Design the main arm of a window regulator, which swings 90 degrees and raises the glass.

Take the pivot axis as datum, and the back of the toothed sector as zero depth. The arm lies against the sector there and is keyed on an 11 mm square, turned 23.3 degrees clockwise from the arm's line, seen from the front. A laser weld on a 32 mm circle round the pivot joins the two and carries the torque. At 172.5 mm a 22 mm journal turns in the arm. The two halves of a crossing link run on its faces there, the front one 0.35 mm ahead of zero and the rear one 5.45 mm behind it. At 345 mm a ball stud with a 5.5 mm tail is riveted in, seated on a rear face 11.3 mm behind zero.

At motor stall the sector puts 116 N m into the arm. Assume that all 336 N then act at the ball, with the arm level. It hangs in a wet door. Yearly need: 100,000.

One pressing of 2.3 mm S355 can reach all three levels, so nothing has to be built up from pieces. A panel raised 3 mm meets the sector. The outer half steps down 3 mm along both flanks and leaves a parallel rib 13 mm wide, and the tip drops 3 mm more to the stud's seat. The same steps stiffen the sheet against bending sideways.

Depth in the plane of the load follows the moment. The arm is about 52 mm deep near the pivot, where 116 N m gives 112 MPa, and 46 mm at 138 mm out, where 336 N x 207 mm gives 86 MPa. It ends in a 9 mm radius at the ball.

Round the journal a ring is raised 3.2 mm. It sets the two running faces 5.5 mm apart, which leaves 0.3 mm of end play, and its hollow holds grease.

The walls slope at 45 to 55 degrees so that the sheet draws without tearing. The holes are pierced after forming, which keeps the two 172.5 mm segments equal. Two 6.5 mm holes locate the arm in tools. Zinc plating follows the welding.

CAD program (CadQuery, mm):

```python
"""Lift arm. X runs from the pivot to the ball, Z to the front. The sector's back, the brief's zero depth, is at Z = 5.3."""

import cadquery as cq
from math import acos, asin, atan2, copysign, cos, degrees, dist, radians, sin, tan

LINK, ARM_ANGLE = 172.5, 42
SLIP = 0.15
PLAY = 0.2
TOOL_HOLE = 6.5
BASE_TILT = -2
ARM = [(-5, 0, 26.5), (138, -83, -60), (170, 14, 40), (215, -98.5, -80), (320, 14.5, 30), (2 * LINK, 0, 9)]
ARM_PANEL = [(-3, 0, 21.5), (133, -6.5, 5)]
ARM_FLANKS = [(303, 0, -6.5), (207, -12.5, 6), (186, -42, 6), (420, -50, 6)]
ARM_TIP, RING_R, ARM_HOLES = [(362, 0, 41)], 18, (43, 297)
ARM_T, ARM_STEP, RING_HEIGHT = 2.3, 3, 3.2
HOOK_R = 3
COILS = [x for turn in range(5) for x in (-11.5 - 3.2 * turn, 9.5 + 2.4 * turn)]  # coils of the pivot's spiral spring; the first sets the square's angle
SLOT_ANGLE = degrees(asin(HOOK_R / (-COILS[0] - HOOK_R)))
JOURNAL_D = 22
SQUARE = (11, 11, 1.5)
TAIL_D = 5.5


def whole(half):
    return half + [(x, -y, *r) for x, y, *r in reversed(half) if y]


ARM_FORM = [(whole(ARM_PANEL), 0, ARM_STEP, 50, ARM_T),
            ([(LINK, 0, RING_R)], 0, RING_HEIGHT, 55, ARM_T),
            (whole(ARM_FLANKS), 0, -ARM_STEP, 45, ARM_T),
            (ARM_TIP, -ARM_STEP, -2 * ARM_STEP, 50, ARM_T)]


def polar(r, angle):
    return cq.Vector(r * cos(angle), r * sin(angle))


def tangent(a, b):
    """The ends of a belt's straight run from circle a to circle b."""
    normal = atan2(b[1] - a[1], b[0] - a[0]) - acos((a[2] - b[2]) / dist(a[:2], b[:2]))
    return [cq.Vector(x, y) + polar(r, normal) for x, y, r in (a, b)]


def belt(circles, grow=0, z=0):
    circles = [(x, y, r + grow) for x, y, r in circles]
    outline = cq.Workplane("XY", origin=(0, 0, z))
    if len(circles) == 1:
        x, y, r = circles[0]
        return outline.moveTo(x, y).circle(r)
    runs = [tangent(a, b) for a, b in zip(circles, circles[1:] + circles[:1])]
    outline = outline.moveTo(runs[0][0].x, runs[0][0].y)
    for (_, end), (following, _) in zip(runs, runs[1:] + runs[:1]):
        outline = outline.lineTo(end.x, end.y).tangentArcPoint((following.x, following.y), relative=False)
    return outline.close()


def die_form(outline, embosses, t, lift):
    """All that lies under a pressing's back (lift 0) or under its face (lift t)."""
    box = belt(outline).val().BoundingBox()
    form = (cq.Workplane("XY")
            .box(box.xlen + 180, box.ylen + 90, 30)
            .translate((box.center.x, 0, embosses[0][1] + lift - 15)))
    for circles, start, end, slope, radius in embosses:
        up, run = copysign(1, end - start), 1 / tan(radians(slope))
        grow = up * (lift - t / 2) * tan(radians(slope / 2)) - abs(end - start) / 2 * run
        sections = [belt(circles, grow + abs(end - z) * run, z + lift).val() for z in (start - 0.2 * up, end)]
        tool = cq.Workplane(obj=cq.Solid.makeLoft(sections, True))
        reach = tool.val().BoundingBox()
        crest, foot = (lift, t - lift)[::int(up)]
        tool = tool.edges(">Z" if up > 0 else "<Z").fillet(radius + crest)
        form = form.union(tool) if up > 0 else form.cut(tool)
        # the loop where the emboss leaves the level it starts from
        foot_loop = cq.selectors.BoxSelector((reach.xmin, reach.ymin, start + lift - 0.1),
                                             (reach.xmax, reach.ymax, start + lift + 0.1), boundingbox=True)
        form = form.edges(foot_loop).fillet(radius + foot)
    return form


def pressing(outline, embosses, t):
    return (belt(outline).extrude(15, both=True)
            .intersect(die_form(outline, embosses, t, t))
            .cut(die_form(outline, embosses, t, 0)))


def square_hole(size):
    return cq.Workplane("XY").box(size[0] + SLIP, size[1] + SLIP, 30).edges("|Z").fillet(size[2])


arm = pressing(whole(ARM), ARM_FORM, ARM_T)
arm = arm.cut(square_hole(SQUARE).rotate((0, 0, 0), (0, 0, 1), BASE_TILT + SLOT_ANGLE - ARM_ANGLE))
for x, d in [(LINK, JOURNAL_D + PLAY), (2 * LINK, TAIL_D + SLIP), *[(x, TOOL_HOLE) for x in ARM_HOLES]]:
    arm = arm.cut(cq.Workplane("XY").moveTo(x, 0).circle(d / 2).extrude(15, both=True))

result = arm
```
